A short shaft joins the two belt stages of a slide's drive. It runs in two 608 ball bearings (bore 8 mm, inner rings 12.5 mm across); from the outer face of the first, they occupy 0 to 7 mm and 13 to 20 mm. A toothed pulley sits from -22 to -1 mm and a larger belt wheel from 21 to 40 mm, both bored 8 mm, with 1 mm shims next to the bearings. Each is held by two M4 set screws a quarter turn apart, at -19 and 24.5 mm. The first belt, centred at -8.5 mm, loads the shaft with up to 300 N sideways and 3.2 N m. The drive works in a dry room and reverses often. 900 shafts a year.

Two bearings with a gap between them call for a collar: 11 mm across and 6 mm long, it fills the gap and touches only the inner rings. Everything else slides on from the two ends.

The shaft is 62 mm long, turned from both ends in 303 stainless, which needs no plating on its fits. The journals are ground to 8.005 mm for a light press in the bearings; the pulley seats are 7.99 mm, so the pulleys go on by hand. A flat 0.5 mm deep at each end gives one set screw of each pair a seat that cannot slip when the drive reverses, and keeps its burr off the fit. The other screw bears on the round seat; any burr that it leaves there is stoned off before a pulley goes back on.

The worst section is in the first bearing, 12 mm from the belt: 300 x 12 is 3.6 N m, or 72 MPa in bending, with 32 MPa of torsion. Together that is about 90 MPa, well within this steel.

The model, in FreeCAD:

```python
"""Countershaft."""

import FreeCAD as App
import Part
from FreeCAD import Vector

BLOCK_T = 20
SHAFT_D, SHAFT_Z, SHAFT_COLLAR_D, SHAFT_FLAT, SHAFT_FLAT_L = 8, (-22, 40), 11, 0.5, (8, 19)
SHAFT_BEARING = (8, 22, 7, 12.5)
JOURNAL_D = 8.005
PULLEY_SEAT_D = 7.99


def block(x, y, z):
    """A box between these limits."""
    return Part.makeBox(x[1] - x[0], y[1] - y[0], z[1] - z[0], Vector(x[0], y[0], z[0]))


def turned(*profile):
    """A solid of revolution about z through (diameter, z)."""
    points = [Vector(d / 2, 0, z) for d, z in profile]
    face = Part.Face(Part.makePolygon(points + points[:1]))
    return face.revolve(Vector(0, 0, 0), Vector(0, 0, 1), 360)


SHAFT_SHOULDERS = (SHAFT_BEARING[2], BLOCK_T - SHAFT_BEARING[2])


def shaft_end(end):
    """The countershaft from its lower (0) or upper (1) end to its collar."""
    tip, journal, shoulder, way = SHAFT_Z[end], end * BLOCK_T, SHAFT_SHOULDERS[end], 1 - 2 * end
    return [(SHAFT_D - 1, tip), (PULLEY_SEAT_D, tip + way / 2), (PULLEY_SEAT_D, journal - way), (JOURNAL_D, journal), (JOURNAL_D, shoulder), (SHAFT_COLLAR_D, shoulder)]


def make_countershaft():
    shaft = turned((0, SHAFT_Z[0]), *shaft_end(0), *shaft_end(1)[::-1], (0, SHAFT_Z[1]))
    for span in ((SHAFT_Z[0], SHAFT_Z[0] + SHAFT_FLAT_L[0]), (SHAFT_Z[1] - SHAFT_FLAT_L[1], SHAFT_Z[1])):  # flats for the pulleys' set screws
        shaft = shaft.cut(block((SHAFT_D / 2 - SHAFT_FLAT, SHAFT_D), (-SHAFT_D, SHAFT_D), span))
    return shaft


result = make_countershaft()
Part.show(result)
```
